Along the back of a raised service platform, each stretch of railing has three posts, 880 mm apart between centres and 40 mm wide. Design the horizontal rail. The same piece is to serve as handrail and as knee rail.

It is fixed to the posts' platform side, and should end flush with the outer posts so that nothing sticks out into the gateway beside it. At the platform's corner another rail, 40 mm square, butts against its face close to the end.

EN ISO 14122-3 applies: take 462 N at mid-span without yielding. Hands must be able to close round it. Indoors, painted after welding. Four go into each machine, so 48 a year.

Three posts at 880 mm spacing, each 40 mm wide, make a stretch of 1,800 mm, and that is the rail's length. I saw it from 40 x 40 x 4 mm S235 hollow section.

With 462 N midway between two posts, the moment is at most 462 x 0.88 / 4 = 102 N m. Over 5,540 mm³ that is 18 MPa, far below yield at 235 MPa. The size comes from the hand and from the joints: 40 mm can be gripped, and its flat sides lie against the posts and take the corner rail's end without any shaping.

It runs past all three posts in one piece, so there are no short lengths to fit between them. Both ends are welded shut, so a 3.5 mm vent hole underneath lets the hot air out. It lies at the middle post, and even if it trebled the stress there, 3 x 18 = 54 MPa would be far below yield.

An open end beside the gateway is a hazard: its sawn edges can cut a hand, and its 32 mm opening can catch a sleeve. So a plate 31 mm square and 4 mm thick, its corners rounded to 4 mm, is let into each end, welded round and ground flush, so that still nothing sticks out. With both ends closed, the rail fits either way round, and no open end can be turned to the gateway by mistake.

CAD program (FreeCAD, mm):

```python
"""Guard rail."""

import FreeCAD as App
import Part
from FreeCAD import Vector


def row(middle, pitch, count):
    return [middle + pitch * (k - (count - 1) / 2) for k in range(count)]


TUBE_WALL = 4
PLATFORM_BACK = 1750
GUARD_RAIL_L = 1800
GUARD_TUBE = 40
END_PLATE_T = 4
TUBE_VENT = 3.5  # underneath, as the rail is welded shut


def slab(w, h, r, a, b, at=(0, 0)):
    """A bar along x from a to b, centred on (y, z), its long edges rounded."""
    box = Part.makeBox(b - a, w, h, Vector(a, at[0] - w / 2, at[1] - h / 2))
    return box.makeFillet(r, [e for e in box.Edges if e.BoundBox.XLength > (b - a) / 2])


def hollow_section(w, h, wall, a, b, at=(0, 0)):
    """EN 10219 tube, its corners twice the wall."""
    outside = slab(w, h, 2 * wall, a, b, at)
    return outside.cut(slab(w - 2 * wall, h - 2 * wall, wall, a, b, at))


middle = (PLATFORM_BACK - GUARD_TUBE / 2, -GUARD_TUBE / 2)
part = hollow_section(GUARD_TUBE, GUARD_TUBE, TUBE_WALL, *row(0, GUARD_RAIL_L, 2), middle)
part = part.cut(Part.makeCylinder(TUBE_VENT / 2, 3 * TUBE_WALL, Vector(0, middle[0], -GUARD_TUBE - 1.5 * TUBE_WALL)))

plates = []
for x in row(0, GUARD_RAIL_L - END_PLATE_T, 2):  # end plates 31 square, drawn with the welds that join them to the tube's wall
    plates.append(slab(GUARD_TUBE - TUBE_WALL, GUARD_TUBE - TUBE_WALL, 1.5 * TUBE_WALL, x - END_PLATE_T / 2, x + END_PLATE_T / 2, middle))

result = part.multiFuse(plates).removeSplitter()
Part.show(result)
```
